Two of these guide the rod that ends a lifting arm's travel, one from each side of a cross pin.

- Rod: 20 mm, hard chromed, sliding slowly and dry.
- Cross pin: two flats 36 mm apart, each 35 mm along the pin and 27 mm across it, with a 25 mm hole through both. Both bushes share that hole.
- The pin turns between two lugs whose inner faces are 38 mm apart.
- A buffer on the rod, with a 63 mm steel end plate, must meet the bush 72 mm from the pin's axis, outside the lugs.
- Load: 24 kN along the rod when the buffer strikes.
- Number needed: 120 a year.

One piece can both guide the rod and take the blow. The buffer plate is too wide to enter between the lugs, so the bush has to reach out to it.

Phosphor bronze runs on chrome without regular oiling and stands the pressure. The bush is turned from bar, with seat and bore cut in one chucking so that they are concentric.

A 25.05 mm spigot presses into the pin's hole. It is 17 mm long, so the two bushes stop 2 mm short of each other. The collar is 34 mm across, which leaves 2 mm to each lug, and 54 mm long, which puts its end at the required 72 mm. It bears on the flat where the ring between 34 and 25 mm lies within the flat's 27 mm: 24 kN on about 310 mm² is 77 MPa. The bore is 20.5 mm; the pressed end closes a little, and the rod needn't be held closely.

The model, in CadQuery:

```python
"""Limiter bush. z = 0 is the cross pin's flat; it reaches out of the lugs to meet the buffer."""

import cadquery as cq

GUIDE_REACH = 72
LIMIT_D = 20
LIMIT_BUSH = 25
TRUNNION_FLATS = 36
TRUNNION_SEAT = 35
LIMIT_WAY = LIMIT_D + 0.5

bore, fit, spigot, long = LIMIT_WAY, LIMIT_BUSH + 0.05, TRUNNION_FLATS / 2 - 1, GUIDE_REACH - TRUNNION_FLATS / 2
bush = (
    cq.Workplane("XY")
    .circle((TRUNNION_SEAT - 1) / 2)
    .extrude(long)
    .faces(">Z")
    .edges()
    .chamfer(1)
    .faces("<Z")
    .workplane()
    .circle(fit / 2)
    .extrude(spigot)
    .faces(">Z")
    .workplane()
    .hole(bore)
    .faces("<Z")
    .edges()
    .chamfer(0.5)
)

result = bush
```
